An ion source needs free electrons above its round opening. A glowing emitter, replaced every few runs, supplies them.

Datum: the shoulders of two M3 studs, 75 mm apart, with the opening's centre midway between them.
- Each stud clamps the emitter's end under a washer and nut, with 4 mm of stud in all. Washer and nut take 2.9 mm.
- The earthed front plate lies 3 mm below the datum; its opening is 46.5 mm wide.
- The glowing middle should stand 15 to 20 mm above the plate, where the magnetic field is weak.
- AC supply: at most 15 V and 25 A.
- Working temperature about 2,500 °C, in vacuum with argon, oxygen or nitrogen ions.
- It lifts straight off once the nuts are gone.
- 150 a year with new sources; spares come on top.

At 2,500 °C tungsten is the natural choice, as drawn wire wound on a mandrel and bent.

The wire is 0.5 mm thick. Straight across, there would be only about 75 mm of it; a longer wire emits more at the same current, so the middle is a coil of eight turns, 3 mm mean diameter and 2 mm pitch. Coil and legs give about 135 mm of hot wire: 0.85 µΩ·m x 0.135 m / 0.196 mm² = 0.58 Ω, so 20 A needs 11.7 V. The coil is wound round 2.5 mm, five wire diameters, which brittle tungsten can take.

The legs rise at 40 degrees, with 3 mm bends, and put the coil's axis nearly 18 mm above the plate.

Each end is a half-turn hook of 3.1 mm inside width that passes round the outer side of its stud, with a 3 mm tail. It drops over the thread and lifts off again. Wire, washer and nut together take 3.4 mm of the 4 mm stud.

The model, in FreeCAD:

```python
"""Filament. The origin is midway between the studs, on the wire's centreline at the top of the legs:
13.25 mm above the studs' shoulders. x runs through both studs, z points up, away from the plate."""

import math

import FreeCAD as App
import Part
from FreeCAD import Vector

ROD_R = 37.5
WIRE_D, COIL_R, COIL_PITCH, COIL_TURNS, HOOK_R, HOOK_TAIL = 0.5, 1.5, 2, 8, 1.8, 3  # filament
ARCH_H, ARCH_ANGLE, ARCH_R, ARCH_FOOT = 13, 40, 3, 6  # its legs carry the coil up to where the magnetic field is weak
ARCH_RUN = ARCH_H / math.tan(math.radians(ARCH_ANGLE))


def fillet_polyline(points, radius):
    """Edges of a polyline with rounded corners."""
    edges = []
    start = points[0]
    for before, point, after in zip(points, points[1:], points[2:]):
        u = (before - point).normalize()
        v = (after - point).normalize()
        half = u.getAngle(v) / 2
        arc_start = point + u * (radius / math.tan(half))
        arc_mid = point + (u + v).normalize() * (radius / math.sin(half) - radius)
        arc_end = point + v * (radius / math.tan(half))
        edges.append(Part.LineSegment(start, arc_start).toShape())
        edges.append(Part.Arc(arc_start, arc_mid, arc_end).toShape())
        start = arc_end
    edges.append(Part.LineSegment(start, points[-1]).toShape())
    return edges


span = COIL_TURNS * COIL_PITCH
corner = math.pi / 2 - math.atan(COIL_PITCH / (2 * math.pi * COIL_R))
corner_r = HOOK_R / (1 - math.cos(corner))
bend_x = span / 2 + corner_r * math.sin(corner)

coil = Part.makeHelix(COIL_PITCH, span, COIL_R)
coil.Placement = App.Placement(Vector(-span / 2, 0, COIL_R), App.Rotation(Vector(0, 1, 0), 90))
edges = list(coil.Edges)
for side in (-1, 1):  # a leg to each stud, hooked round it
    y, foot = side * HOOK_R, ROD_R - ARCH_FOOT
    bend_end = Vector(side * bend_x, y, 0)
    bend_mid = Vector(
        side * (bend_x - corner_r * math.sin(corner / 2)),
        side * (HOOK_R - corner_r + corner_r * math.cos(corner / 2)),
        0,
    )
    edges.append(Part.Arc(Vector(side * span / 2, 0, 0), bend_mid, bend_end).toShape())

    end = Vector(side * ROD_R, y, -ARCH_H)
    edges += fillet_polyline(
        [bend_end, Vector(side * (foot - ARCH_RUN), y, 0), Vector(side * foot, y, -ARCH_H), end], ARCH_R
    )

    hook_end = Vector(side * ROD_R, -y, -ARCH_H)
    edges.append(Part.Arc(end, Vector(side * (ROD_R + HOOK_R), 0, -ARCH_H), hook_end).toShape())
    tail_end = hook_end - Vector(side * HOOK_TAIL, 0, 0)
    edges.append(Part.LineSegment(hook_end, tail_end).toShape())

wire = Part.Wire(Part.sortEdges(edges)[0])
profile = Part.Wire(Part.makeCircle(WIRE_D / 2, tail_end, Vector(-1, 0, 0)))
filament = wire.makePipeShell([profile], True, False)

result = filament
Part.show(result)
```
